Housing of a twin-rod air cylinder, 5,000 a year. Measure from front face, centreline and base.

- Two pistons, seals 25 mm (25.8 free), run 35 apart and 15 high. The seals sweep from 49.8 to 83.2.
- Covers close both ends of each bore, reaching 40 in at the front and to 92.9 at the rear, 9.1 from the rear face. Their 25.9 flanges, 1.2 thick, rest on DIN 472 rings 26 x 1.2 whose inner sides lie 3.4 inside each end face.
- An M6 stop screw enters the front on the centreline, 23 high, up to 13.3 deep, and takes 1.3 kN.
- Air: 7 bar, proof 10.5, 1/8 inch fittings from either side. We tap pipe threads parallel only.
- Machine screws: on the centreline at 30 and 70, M6 from above or M8 from below; on both sides M5, same stations, 13 apart in height.
- Switches with a 6.2 rail slide along the top, 32 off centre.
- Room: 90 wide, 34 high.

Two long bores and two switch grooves share one direction, so an extrusion in 6063-T6 gives them all from one die. It is sawn to 102 mm, milled, honed and hard anodised for wear.

The section is 80 x 30. That leaves 2.5 mm above and below the bores and 10 mm at the sides, where the ports and M5 threads need depth. The web is 10 mm, enough for 6.9 mm screw holes, which are tapped M8 from below.

At both ends a 26 mm seat lets seals of up to 25.8 mm pass the ring groove untouched; a 30° lead-in then closes them into the bore.

A 3.5 mm drilling at 44 and another at 91 feed both bores from either side. The rear one ends at 92.75, just before the cover. The forward one opens into a 26 mm undercut with ramps, because the piston seal has to slide past it at assembly. The ports are Rp 1/8 with a relief behind the thread, so parallel taps run out freely.

The part in build123d (millimetres):

```python
"""Body."""

import math
from build123d import *

BORE = 25
ROD_PITCH = 35
LEAD_IN = 0.4  # at seats and spigots
RAMP_ANGLE = 30  # of every edge that a seal is pushed over
DRILL_ANGLE = 140
SINK = 0.25  # countersink beyond the diameter of a hole or thread, a side
M5, M6, M8 = (5, 0.8, 4.2), (6, 1, 5), (8, 1.25, 6.8)
THREAD_RUN_OUT = 2  # pitches of drilled hole under a blind thread
BODY_L, BODY_W, BODY_H = 102, 80, 30
AXIS_Z = BODY_H / 2
PROFILE_R = 0.4
SWITCH_PITCH, SWITCH_W, SWITCH_MOUTH, SWITCH_DEPTH, SWITCH_LIP = 64, 6.6, 5.6, 5.2, 1  # grooves for 6.2 mm rail switches
MOUNT_X, MOUNT_PITCH = 30, 40
MOUNT_D, MOUNT_CBORE_D, MOUNT_CBORE_DEPTH = 6.9, 11, 6.3  # for M6 cap screws, ISO 4762
MOUNT_CHAMFER = 0.5  # in the counterbore's floor
MOUNT_THREAD_DEPTH = 12  # M8 from below
SIDE_HOLE_PITCH = 13
M5_DEPTH = 7.5
FRONT_PORT_X, REAR_PORT_X = 46, BODY_L - 9
PORT = (9.728, 0.907, 8.8)
PORT_THREAD_DEPTH, PORT_DEPTH = 5.5, 8.4  # full thread up to a free run-out, for which ISO 7-1 asks 4.5
PORT_RELIEF_D, PORT_RELIEF_W = 9.9, 2.5  # that run-out: a fitting's thread can go in 8 deep
PASSAGE_D = 3.5  # cross drilling through both bores and the web
PASSAGE_OFFSET = 2  # ahead of its port's middle, clear of the piston seal and the head cover
UNDERCUT_D, UNDERCUT_W = 26, 4  # round the forward drillings, so that the piston seal goes in past them untouched
SEAT_D, SEAT_DEPTH = 26, 4.9  # both ends of each bore; the seals pass it untouched, and the cover has 0.3 of end play
ANODISE_ROOM = 0.04  # on a diameter, of which 25 microns of hard anodising take back 0.025
HONED_D = BORE + ANODISE_ROOM
RING_EDGE, RING_GROOVE_D, RING_GROOVE_W = 1.8 + LEAD_IN, 27.2 + ANODISE_ROOM, 1.4  # DIN 472 groove for a 26 bore, 27.2 H12 x 1.3 H13 once anodised
STOP_Z = 23
STOP_THREAD_DEPTH = 16
FLANGE_D = SEAT_D - 0.1
MOUNT_XS = (MOUNT_X, MOUNT_X + MOUNT_PITCH)
FRONT_PASSAGE_X, REAR_PASSAGE_X = FRONT_PORT_X - PASSAGE_OFFSET, REAR_PORT_X - PASSAGE_OFFSET
HANGING = (Align.CENTER, Align.CENTER, Align.MAX)


def drilled_depth(thread, depth):
    """The full-diameter depth of the tap drill under a blind thread."""
    return depth + THREAD_RUN_OUT * thread[1]


def drill_point(d):
    return d / 2 / math.tan(math.radians(DRILL_ANGLE / 2))


def ramp(large_d, small_d):
    """The length of a seal's ramp between two diameters."""
    return (large_d - small_d) / 2 / math.tan(math.radians(RAMP_ANGLE))


def hole(*steps, point=False):
    """The room of a stepped hole that runs down from z = 0, with a countersunk mouth; steps are (diameter, depth)."""
    r = steps[0][0] / 2
    outline, above = [(0, 0), (r + SINK, 0)], SINK
    for d, depth in steps:
        outline += [(d / 2, -above), (d / 2, -depth)]
        above = depth
    outline.append((0, -above - point * drill_point(steps[-1][0])))
    with BuildPart(mode=Mode.PRIVATE) as room:
        with BuildSketch(Plane.XZ):
            Polygon(*outline, align=None)
        revolve(axis=Axis.Z)
    return room.part


def tapped_hole(thread, depth):
    return hole((thread[0], depth), (thread[2], drilled_depth(thread, depth)), point=True)


def body_section():
    """The outside of the extrusion, with both switch grooves."""
    under_lip = BODY_H - SWITCH_LIP - (SWITCH_W - SWITCH_MOUTH) / 2
    wall = [(SWITCH_MOUTH / 2, BODY_H), (SWITCH_MOUTH / 2, BODY_H - SWITCH_LIP), (SWITCH_W / 2, under_lip), (SWITCH_W / 2, BODY_H - SWITCH_DEPTH)]
    half = [(BODY_W / 2, 0), (BODY_W / 2, BODY_H)]
    half += [(SWITCH_PITCH / 2 + y, z) for y, z in wall] + [(SWITCH_PITCH / 2 - y, z) for y, z in reversed(wall)]
    with BuildSketch(Plane.YZ, mode=Mode.PRIVATE) as section:
        Polygon(*half, *[(-y, z) for y, z in reversed(half)], align=None)
        fillet(section.vertices(), PROFILE_R)
    return section.sketch


with BuildPart() as seat:
    with BuildSketch(Plane.XZ):
        Polygon((0, 0), (SEAT_D / 2 + LEAD_IN, 0), (SEAT_D / 2, -LEAD_IN), (SEAT_D / 2, -SEAT_DEPTH), (0, -SEAT_DEPTH), align=None)
    revolve(axis=Axis.Z)
    with Locations((0, 0, -RING_EDGE)):
        Cylinder(RING_GROOVE_D / 2, RING_GROOVE_W, align=HANGING)
    with Locations((0, 0, -SEAT_DEPTH)):
        Cone(BORE / 2, FLANGE_D / 2, ramp(FLANGE_D, BORE), align=HANGING)
with BuildPart() as undercut:
    with BuildSketch(Plane.XZ):
        half, run = UNDERCUT_W / 2, ramp(UNDERCUT_D, BORE)
        Polygon((0, -half - run), (BORE / 2, -half - run), (UNDERCUT_D / 2, -half), (UNDERCUT_D / 2, half), (BORE / 2, half + run), (0, half + run), align=None)
    revolve(axis=Axis.Z)
front = Plane((0, 0, AXIS_Z), x_dir=(0, 1, 0), z_dir=(-1, 0, 0))
rear = Plane((BODY_L, 0, AXIS_Z), x_dir=(0, 1, 0), z_dir=(1, 0, 0))
sides = [Plane((0, side * BODY_W / 2, AXIS_Z), x_dir=(1, 0, 0), z_dir=(0, side, 0)) for side in (-1, 1)]
with BuildPart() as body:
    extrude(body_section(), amount=BODY_L, dir=(1, 0, 0))
    with Locations(front), GridLocations(ROD_PITCH, 0, 2, 1):
        Hole(HONED_D / 2)
    # cover seats with their ring grooves and the seals' lead-in, and the undercuts at the forward drillings
    with Locations(front, rear), GridLocations(ROD_PITCH, 0, 2, 1):
        add(seat.part, mode=Mode.SUBTRACT)
    with Locations(front.offset(-FRONT_PASSAGE_X)), GridLocations(ROD_PITCH, 0, 2, 1):
        add(undercut.part, mode=Mode.SUBTRACT)
    # the stop bolt's thread
    with Locations(Plane((0, 0, STOP_Z), z_dir=front.z_dir)):
        add(tapped_hole(M6, STOP_THREAD_DEPTH), mode=Mode.SUBTRACT)
    # mounting holes: counterbored from above, tapped from below
    with Locations(*[(x, 0, BODY_H) for x in MOUNT_XS]):
        add(hole((MOUNT_CBORE_D, MOUNT_CBORE_DEPTH), (MOUNT_D, BODY_H)), mode=Mode.SUBTRACT)
        with Locations((0, 0, -MOUNT_CBORE_DEPTH)):
            Cone(MOUNT_D / 2, MOUNT_D / 2 + MOUNT_CHAMFER, MOUNT_CHAMFER, align=HANGING, mode=Mode.SUBTRACT)
    with Locations(*[Plane((x, 0, 0), z_dir=(0, 0, -1)) for x in MOUNT_XS]):
        add(hole((M8[0], MOUNT_THREAD_DEPTH)), mode=Mode.SUBTRACT)
    # both sides: mounting threads, ports, and cross drillings that meet in the web
    with Locations(*sides):
        with Locations((MOUNT_X + MOUNT_PITCH / 2, 0)), GridLocations(MOUNT_PITCH, SIDE_HOLE_PITCH, 2, 2):
            add(tapped_hole(M5, M5_DEPTH), mode=Mode.SUBTRACT)
        with Locations((FRONT_PORT_X, 0), (REAR_PORT_X, 0)):
            add(hole((PORT[0], PORT_THREAD_DEPTH), (PORT_RELIEF_D, PORT_THREAD_DEPTH + PORT_RELIEF_W), (PORT[2], PORT_DEPTH)), mode=Mode.SUBTRACT)
    with BuildSketch(sides[0]):
        with Locations((FRONT_PASSAGE_X, 0), (REAR_PASSAGE_X, 0)):
            Circle(PASSAGE_D / 2)
    extrude(amount=-BODY_W, mode=Mode.SUBTRACT)

result = body.part
```
